A hand-turned M12 screw sets the height of a boring machine's table. It hangs from a fixed nut and turns in a block on the table's slide. This part sits on the screw above the block, so that the screw also draws the slide down.

- Screw: above the block stands 10.05 mm of plain neck, 11.95 mm thick, and then the M12 thread, over which the part must pass.
- End play: about 0.05 mm, set at assembly with a hand tool.
- Top stop: the table must stop rising when the block's top is 10 mm below the nut.
- Room: the slide's wall is 12 mm in front of the screw's axis and moves with it.
- Load: about 100 N of drag from the slide, and hand force at the stop, from a 57 mm knob. The clamp loads the screw's other shoulder.
- Volume: 300 a year, for dusty shops.

Since the end play is set at assembly, a plain ring with a set screw does the job: slide it down to the block, leave 0.05 mm and tighten.

It is turned from free-cutting steel bar and blackened. The 12 mm bore passes the thread and fits the neck. The length of 10 mm does two things. It covers the plain neck, so the set screw at mid-length bears on smooth steel and not on thread. It also meets the nut exactly where the table has to stop, which saves a separate stop.

The outside is 22 mm, which leaves 1 mm to the slide's wall. The ring is then 5 mm thick, so an M5 set screw 5 mm long lies flush and can't catch that wall. One screw is enough for 100 N of drag, as the clamp's force never reaches this ring. The stop asks for more: 100 N at the knob's rim is 2.85 N·m, and by T = 0.2Fd the M12 thread turns that into about 1.2 kN on the ring. So the set screw must have a cup point, which bites into the neck: tightened to about 4 N·m, an M5 holds roughly 2 kN. Should the ring slip all the same, it lands on the block after 0.05 mm and still stops the table, but the end play must then be set again.

CAD program (CadQuery, mm):

```python
"""Height collar."""

import cadquery as cq

EDGE_BREAK = 0.5
LIFT_D = 12
LIFT_COLLAR_D = 22
LIFT_COLLAR_L = 10

bore_d = LIFT_D
d = LIFT_COLLAR_D
length = LIFT_COLLAR_L
screw = 5

collar = (
    cq.Workplane("XY")
    .circle(d / 2)
    .circle(bore_d / 2)
    .extrude(length)
    .faces("<Z or >Z")
    .edges()
    .chamfer(EDGE_BREAK)
)
screw_hole = cq.Workplane("YZ", origin=(0, 0, length / 2)).circle(screw / 2).extrude(d)

result = collar.cut(screw_hole)
```
